- Carries a dividing head's tilting housing on a milling table. 400 a year.
- Datums: table face, T-slot centreline, and the tilt axis, 125 mm up and square to the slot.
- Table: 18 mm slot, M16 bolts. Two keys, 30 x 17.98 x 10 mm, sit 76 mm either side of the tilt axis, half their height in the base, each held by one M6 screw.
- Housing: two 179.92 mm trunnions. Its outward shoulders, 77.96 mm from the slot centreline, set its sideways position.
- The spindle's tail sweeps a 109 mm radius about the tilt axis.
- The housing tilts from 5 degrees nose down to 95 degrees nose up. The spindle's axis crosses the tilt axis, and its 142 mm dial sits 94 to 131 mm from there, toward the nose.
- Two straps clamp the trunnions with four M16 screws, 104 mm from the tilt axis and 94 mm from the centreline, pulling 31 kN apiece, 25.5 mm deep.
- Gear cover: front face 110 mm from the centreline; four M8 screws at 111 mm radius, 26, 56, 86 and 116 degrees below the nose.
- Rating plate: on the foot's nose end, two M3 screws 56 mm apart, 11 mm up, their middle 66 mm behind the slot centreline.
- The work tips the housing with 294 Nm.
- Coolant and chips.

Cradles, bed and feet have to stay in line under heavy clamping, so they are one piece. At 400 a year a sand-casting pattern pays. Cast iron is enough: two screws press a trunnion with 62 kN, and 62 kN / (180 x 32 mm) is 11 MPa.

The 180 mm cradles are cut 0.5 mm below the tilt axis. The straps therefore never land on the base, and all the screw force reaches the trunnions. The cradles' inner faces stand 78 mm from the centreline, 0.04 mm off each housing shoulder.

A trough of 113 mm radius lets the spindle's tail pass with 4 mm to spare and leaves a 12 mm floor. Without an outlet it would hold coolant and chips up to 28 mm deep, and with the nose up the tail would stand in them. So a 16 mm hole through the middle of the floor drains it into the table's slot, where the coolant runs off beneath the keys, which reach only 5 mm down. Chips too big for the hole stay behind and have to be raked out.

The bolt slots are 22 mm wide and open at the ends. An M16 bolt has 3 mm free on each side, so the keys alone set the direction. Each key seat is 44 mm long, which puts its 6.5 mm corner radii beyond the ends of the 30 mm key.

A seat is milled round each bolt slot, down to 18 mm above the table, to keep the nose-end bolt clear of the dial. At 5 degrees nose down the dial hangs 125 - (71 cos 5° + 131 sin 5°) = 43 mm above the table, while washer, nut and bolt end (3 + 15 + 4 mm) on the plain 26 mm foot would reach 48 mm. From the seat they reach 40 mm, 3 mm clear. Neither bolt may stand more than 22 mm above its seat. The seats are 36 mm wide, for a 30 mm washer and the bolt's 3 mm to each side. The tail end has no dial above it, but its seat keeps the washer off the bed's fillet and lets both bolts be the same length, so they can't be swapped by mistake.

The part in FreeCAD (millimetres):

```python
"""Base."""

import math

import FreeCAD as App
import Part
from FreeCAD import Vector

PITCH = {3: 0.5, 4: 0.7, 5: 0.8, 6: 1, 8: 1.25, 10: 1.5, 12: 1.75, 16: 2}  # ISO metric coarse
DRILL_POINT, STOCK, DRAFT = 140, 3, 1.2
X, Y, Z = Vector(1, 0, 0), Vector(0, 1, 0), Vector(0, 0, 1)


def polar(r, angle):
    return r * math.cos(math.radians(angle)), r * math.sin(math.radians(angle))


def places(points, rotation=App.Rotation()):
    """Places on a face, their z pointing out."""
    return [App.Placement(Vector(*point), rotation) for point in points]


CENTRE_HEIGHT = 125
FOOT_X, FOOT_H, BASE_Y, UPRIGHT_X, UPRIGHT_Y, FOOT_BLEND = 136, 26, 110, 121, 76.5, 13
CRADLE_D, SHOULDER, SHOULDER_D, CLAMP_GAP = 180, 78, 210, 0.5
BASE_TOP = CENTRE_HEIGHT - CLAMP_GAP
BED_X, BED_H, BOLT_SLOT, BOLT_X = 94, 40, 22, 113
BOLT_SEAT_W, BOLT_SEAT_H = 36, 18  # low enough for the nose-end bolt to clear the dial
TROUGH = [(226, 45), (SHOULDER_D, 73), (170, 76)]  # the spindle's tail swings through it
DRAIN_D = 16  # from the trough into the table's slot
TABLE_KEY_X = 76
KEY_SEAT = (44, 18, 5)
KEY_SEAT_CORNER = 6.5
# Tapped holes: places, diameter, depth
KEY_TAPS = (places([(x, 0, KEY_SEAT[2]) for x in (-TABLE_KEY_X, TABLE_KEY_X)], App.Rotation(X, 180)), 6, 15)
LABEL_PITCH = 56
LABEL_TAPS = (places([(FOOT_X, 66 + y, 11) for y in (LABEL_PITCH / 2, -LABEL_PITCH / 2)], App.Rotation(Y, 90)), 3, 7)
STRAP_Y = 94
STRAP_SCREW_X = 104
STRAP_TAPS = (places([(x, y, BASE_TOP) for y in (-STRAP_Y, STRAP_Y) for x in (-STRAP_SCREW_X, STRAP_SCREW_X)]), 16, 29)
COVER_SCREWS = [polar(111, angle) for angle in (-26, -56, -86, -116)]
COVER_TAPS = (places([(x, -BASE_Y, CENTRE_HEIGHT + y) for x, y in COVER_SCREWS], App.Rotation(X, 90)), 8, 19)


def prism(half, across, reach):
    """Extrudes a symmetric outline both ways; half of it is given as (x, z, [radius of the corner])."""
    corners = half + [(-x, z, *r) for x, z, *r in half[::-1]]
    points = [across * x + Z * z for x, z, *r in corners]
    count = len(points)
    runs = []
    for i, (x, z, *r) in enumerate(corners):
        p = points[i]
        if not r:
            runs.append([p])
            continue
        a = points[i - 1] - p
        b = points[(i + 1) % count] - p
        a.normalize()
        b.normalize()
        middle = a + b
        middle.normalize()
        angle = a.getAngle(b) / 2
        tangent = r[0] / math.tan(angle)
        runs.append([p + a * tangent, p + middle * (r[0] / math.sin(angle) - r[0]), p + b * tangent])
    edges = []
    for i, run in enumerate(runs):
        if len(run) == 3:
            edges.append(Part.Arc(*run).toShape())
        edges.append(Part.makeLine(run[-1], runs[(i + 1) % count][0]))
    along = across.cross(Z)
    face = Part.Face(Part.Wire(edges))
    return face.translated(along * -reach).extrude(along * (2 * reach))


def rod(d, reach):
    """Cylinder on the tilt axis."""
    return Part.makeCylinder(d / 2, 2 * reach, Vector(0, -reach, CENTRE_HEIGHT), Y)


def drill(shape, *groups):
    tools = []
    for holes, d, depth in groups:
        pilot_r = round(d - PITCH[d], 1) / 2
        pilot_depth = depth + 3 * PITCH[d]
        point = pilot_r / math.tan(math.radians(DRILL_POINT / 2))
        outline = [
            (0, -pilot_depth - point), (pilot_r, -pilot_depth), (pilot_r, -depth),
            (d / 2, -depth), (d / 2, 0.1), (0, 0.1), (0, -pilot_depth - point),
        ]
        section = Part.Face(Part.makePolygon([Vector(r, 0, z) for r, z in outline]))
        tool = section.revolve(Vector(0, 0, 0), Z, 360)
        tools += [tool.transformed(place.toMatrix()) for place in holes]
    return shape.cut(tools)


def base_casting():
    lean, top = math.tan(math.radians(DRAFT)), BASE_TOP + STOCK
    heel = UPRIGHT_X + lean * (top - FOOT_H)
    side = prism([
        (FOOT_X + STOCK, -STOCK), (FOOT_X + STOCK - 1, FOOT_H),
        (heel, FOOT_H, FOOT_BLEND), (UPRIGHT_X, top),
    ], X, BASE_Y + 10)
    heel = UPRIGHT_Y - lean * (top - FOOT_H)
    end = prism([
        (BASE_Y + 2.5 + lean * top, -STOCK), (BASE_Y + 2.5, top),
        (UPRIGHT_Y, top), (heel, FOOT_H, FOOT_BLEND),
    ], Y, FOOT_X + 10)
    bed = prism([
        (BED_X + 14, 0), (BED_X + 14, FOOT_H), (BED_X + 2, FOOT_H, 10), (BED_X, BED_H, 4),
    ], X, STRAP_Y)
    casting = side.common(end).fuse(bed).removeSplitter()

    outline = [(0, -76)] + [(d / 2, -y) for d, y in TROUGH[::-1]] + [(d / 2, y) for d, y in TROUGH] + [(0, 76), (0, -76)]
    section = Part.Face(Part.makePolygon([Vector(r, y, CENTRE_HEIGHT) for r, y in outline]))
    return casting.cut(section.revolve(Vector(0, 0, CENTRE_HEIGHT), Y, 360))


base = base_casting()
base = base.common(Part.makeBox(2 * FOOT_X, 2 * BASE_Y, BASE_TOP, Vector(-FOOT_X, -BASE_Y, 0)))
base = base.cut(rod(CRADLE_D, BASE_Y))
base = base.cut(rod(SHOULDER_D, SHOULDER))

for side in (-1, 1):
    # Bolt slot and the washer's seat round it, both open at the end of the foot
    x, out = side * BOLT_X, side * (FOOT_X + 10)
    for r, floor in ((BOLT_SLOT / 2, 0), (BOLT_SEAT_W / 2, BOLT_SEAT_H)):
        slot = Part.Wire([
            Part.Arc(Vector(x, r, floor), Vector(x - side * r, 0, floor), Vector(x, -r, floor)).toShape(),
            Part.makeLine(Vector(x, -r, floor), Vector(out, -r, floor)),
            Part.makeLine(Vector(out, -r, floor), Vector(out, r, floor)),
            Part.makeLine(Vector(out, r, floor), Vector(x, r, floor)),
        ])
        base = base.cut(Part.Face(slot).extrude(Z * BED_H))

    # Key seat
    length, width, depth = KEY_SEAT
    seat = Part.makeBox(length, width, depth, Vector(side * TABLE_KEY_X - length / 2, -width / 2, 0))
    upright = [e for e in seat.Edges if e.BoundBox.ZLength > depth / 2]
    base = base.cut(seat.makeFillet(KEY_SEAT_CORNER, upright))

base = base.cut(Part.makeCylinder(DRAIN_D / 2, BED_H))
base = base.removeSplitter()
base = drill(base, KEY_TAPS, STRAP_TAPS, COVER_TAPS, LABEL_TAPS)

result = base
Part.show(result)
```
